This bracket closes the front of a small servo motor, carries its front bearing and bolts the motor to a machine. Measured from the mounting face, z rearward, the machine takes a 60 mm square flange with a 50 h7 pilot 3 mm high and four 4.5 mm holes on a 70 mm circle, at 45° to the sides. The aluminium frame begins at z = 6.5 with a 55.5 mm bore and M3 threads 7.5 mm deep at (26, 17), (−17, 26), (−26, −17) and (17, −26); that joint must keep out water jets. A 35 mm bearing lies at z = 3 to 14, with a wave washer 1.7 mm high and a 14 mm shaft end before it. It loads the bracket with 312 N radially, and the motor's torque reaches 3.8 N m. The bracket must stay 2.5 mm from the coil heads, which begin at z = 15.8 out to a radius of 21.5 mm and reach z = 15.4 beyond it. Nothing but the pilot may stand proud of the mounting face; 100,000 a year.

At 100,000 a year a die casting in A380 pays, since it gives flange, bearing boss and ribs in one shot. As-cast surfaces can't hold a pilot or a bearing, so pilot, mounting face, spigot and 35 mm seat are turned afterwards.

The seat runs from z = 1.3, which leaves the washer its 1.7 mm, to z = 13. Under 312 N the bearing presses on it with about 312 / (35 × 10) = 0.9 MPa. Eight pockets between 2.4 mm ribs keep the metal even between boss and spigot; their walls have 3° of draft.

The spigot is 4 mm long with 0.03 mm of play in the frame. Its groove leaves a 1 mm O-ring 0.8 mm of room, a squeeze of a fifth. The M3 screws go in from the front. Their heads with spring washers are 3.2 mm high and sit in pockets 3.6 mm deep, so they stay 0.4 mm under the mounting face. The pockets open to the side.

The model, in build123d:

```python
"""Front bracket."""

import math
from functools import cache
from build123d import *

def polar(r, degrees):
    return r * math.cos(math.radians(degrees)), r * math.sin(math.radians(degrees))


SIDE = 60
FLANGE_T = 6.5
LEAD_IN = 0.5
PILOT_D, PILOT_H = 50, 3
MOUNT_PCD, MOUNT_HOLE = 70, 4.5
EAR_R, EAR_CHAMFER_FROM = 5, 39.4
MOUNT_HOLES = [polar(MOUNT_PCD / 2, 45 + 90 * k) for k in range(4)]
SCREW_OUT, SCREW_ALONG = 26, 17
BRACKET_SCREWS = [(SCREW_OUT, SCREW_ALONG), (-SCREW_ALONG, SCREW_OUT), (-SCREW_OUT, -SCREW_ALONG), (SCREW_ALONG, -SCREW_OUT)]
HEAD_ROOM_R = 3.4
FRONT_POCKET_DEPTH = 3.6  # the screw heads stay 0.4 under the mounting face
M3_CLEAR = 3.4
FACE_STOCK, ROUND_STOCK = 0.25, 0.4
OUTER_DRAFT, INNER_DRAFT = 1.5, 3
CAST_FILLET, ROOT_FILLET = 1, 0.6
RIB_T = 2.4
SPIGOT_D, SPIGOT_L, SPIGOT_PLAY = 55.5, 4, 0.03
SPIGOT_INNER_R = 24.7
O_GROOVE_D = 53.9
O_GROOVE_W = 1.4
O_GROOVE_FROM = 1.1
FRONT_BEARING = (15, 21.4, 35, 11)
FRONT_BEARING_Z = 3
FRONT_BEARING_END = FRONT_BEARING_Z + FRONT_BEARING[3]
FRONT_BOSS_END = FRONT_BEARING_END - 1  # keeps 2.5 from the coil heads
BOSS_WALL = 3.2
WAVE_H = 1.7
FRONT_FLOOR_Z = FRONT_BEARING_Z - WAVE_H
NOSE_RECESS_D, NOSE_RECESS_DEPTH, SHAFT_HOLE_D = 42, 1.5, 15
FRONT_WEB_Z = 2.5


def turned(points):
    """A half section in the XZ plane from (radius, z) corners; a third number rounds that corner."""
    with BuildSketch() as half:
        Polygon(*[p[:2] for p in points], align=None)
        for r, z, radius in (p for p in points if len(p) > 2):
            fillet(half.vertices().sort_by_distance((r, z, 0))[0], radius)
    return Plane.XZ * half.sketch


def spigot_profile(face, way):
    """Corners of a bracket's spigot with its O-ring groove, from the joint face to its end."""
    r, root = (SPIGOT_D - SPIGOT_PLAY) / 2, O_GROOVE_D / 2
    near, far = O_GROOVE_FROM, O_GROOVE_FROM + O_GROOVE_W
    corners = [(r, 0), (r, near), (root, near), (root, far), (r, far), (r, SPIGOT_L - LEAD_IN), (r - LEAD_IN, SPIGOT_L)]
    return [(radius, face + way * z) for radius, z in corners]


def rib_pockets(inner_r, rib_widths):
    """The pockets between a bracket's bearing boss and its spigot, parted by evenly spaced ribs."""
    with BuildSketch() as pockets:
        Circle(SPIGOT_INNER_R)
        Circle(inner_r, mode=Mode.SUBTRACT)
        for k, width in enumerate(rib_widths):
            Rectangle(SIDE, width, rotation=180 * k / len(rib_widths), mode=Mode.SUBTRACT)
        fillet(pockets.vertices(), 1.4)
    return pockets.sketch


@cache
def front_casting():
    """The front bracket as it leaves the die; the parting lies in the flange's rear face."""
    parting, spigot_end, boss_end = FLANGE_T + FACE_STOCK, FLANGE_T + SPIGOT_L, FRONT_BOSS_END
    seat_r, nose = FRONT_BEARING[2] / 2 - ROUND_STOCK, -PILOT_H - FACE_STOCK
    boss_r, recess = FRONT_BEARING[2] / 2 + BOSS_WALL, NOSE_RECESS_DEPTH - PILOT_H
    pilot_r, spigot_r, hole_r = PILOT_D / 2 + ROUND_STOCK, SPIGOT_D / 2 + ROUND_STOCK, SHAFT_HOLE_D / 2 - ROUND_STOCK
    with BuildPart() as casting:
        with BuildSketch(Plane.XY.offset(parting)):
            RectangleRounded(SIDE, SIDE, EAR_R)
        extrude(amount=-(FLANGE_T + 2 * FACE_STOCK), taper=OUTER_DRAFT)
        Cylinder(pilot_r - 1, 2 * SIDE, mode=Mode.SUBTRACT)
        revolve(turned([
            (hole_r, recess), (NOSE_RECESS_D / 2 - 1, recess, CAST_FILLET), (NOSE_RECESS_D / 2, nose), (pilot_r, nose),
            (pilot_r + 0.2, -FACE_STOCK, ROOT_FILLET), (spigot_r + 1, -FACE_STOCK), (spigot_r + 1, parting), (spigot_r + 0.2, parting, ROOT_FILLET),
            (spigot_r, spigot_end + FACE_STOCK), (boss_r - 0.2, spigot_end + FACE_STOCK),
            (boss_r - 0.4, boss_end + FACE_STOCK), (seat_r, boss_end + FACE_STOCK), (seat_r - 0.55, FRONT_FLOOR_Z + FACE_STOCK, 0.8),
            (hole_r - 0.3, FRONT_FLOOR_Z + FACE_STOCK)]), Axis.Z)
        # eight pockets between ribs
        pockets = Plane.XY.offset(spigot_end + FACE_STOCK) * rib_pockets(boss_r, [RIB_T] * 4)
        extrude(pockets, amount=FRONT_WEB_Z - spigot_end - FACE_STOCK, taper=INNER_DRAFT, mode=Mode.SUBTRACT)
        fillet(casting.edges().filter_by_position(Axis.Z, FRONT_WEB_Z - 0.01, FRONT_WEB_Z + 0.01), 0.8)
        # screw pockets, open to the side
        with BuildSketch(Plane.XY.offset(-FACE_STOCK)):
            with PolarLocations(0, 4):
                with Locations((SCREW_OUT + HEAD_ROOM_R, SCREW_ALONG)):
                    SlotCenterToCenter(2 * HEAD_ROOM_R, 2 * HEAD_ROOM_R + 0.4)
        extrude(amount=FRONT_POCKET_DEPTH + FACE_STOCK, taper=INNER_DRAFT, mode=Mode.SUBTRACT)
    return casting.part


seat_r, spigot_end, boss_r = FRONT_BEARING[2] / 2, FLANGE_T + SPIGOT_L, FRONT_BEARING[2] / 2 + BOSS_WALL - 0.6
with BuildPart() as bracket:
    add(front_casting())
    # turned all over its fitting faces
    revolve(turned([
        (SHAFT_HOLE_D / 2, -PILOT_H), (PILOT_D / 2 - LEAD_IN, -PILOT_H), (PILOT_D / 2, LEAD_IN - PILOT_H), (PILOT_D / 2, 0),
        (EAR_CHAMFER_FROM, 0), (EAR_CHAMFER_FROM + FLANGE_T, FLANGE_T),
        *spigot_profile(FLANGE_T, 1), (boss_r, spigot_end), (boss_r, FRONT_BOSS_END), (seat_r + LEAD_IN, FRONT_BOSS_END),
        (seat_r, FRONT_BOSS_END - LEAD_IN), (seat_r, FRONT_FLOOR_Z), (SHAFT_HOLE_D / 2, FRONT_FLOOR_Z)]), Axis.Z, mode=Mode.INTERSECT)
    with Locations(*MOUNT_HOLES):
        Hole(MOUNT_HOLE / 2)
    with Locations(*BRACKET_SCREWS):
        Hole(M3_CLEAR / 2)

result = bracket.part
```
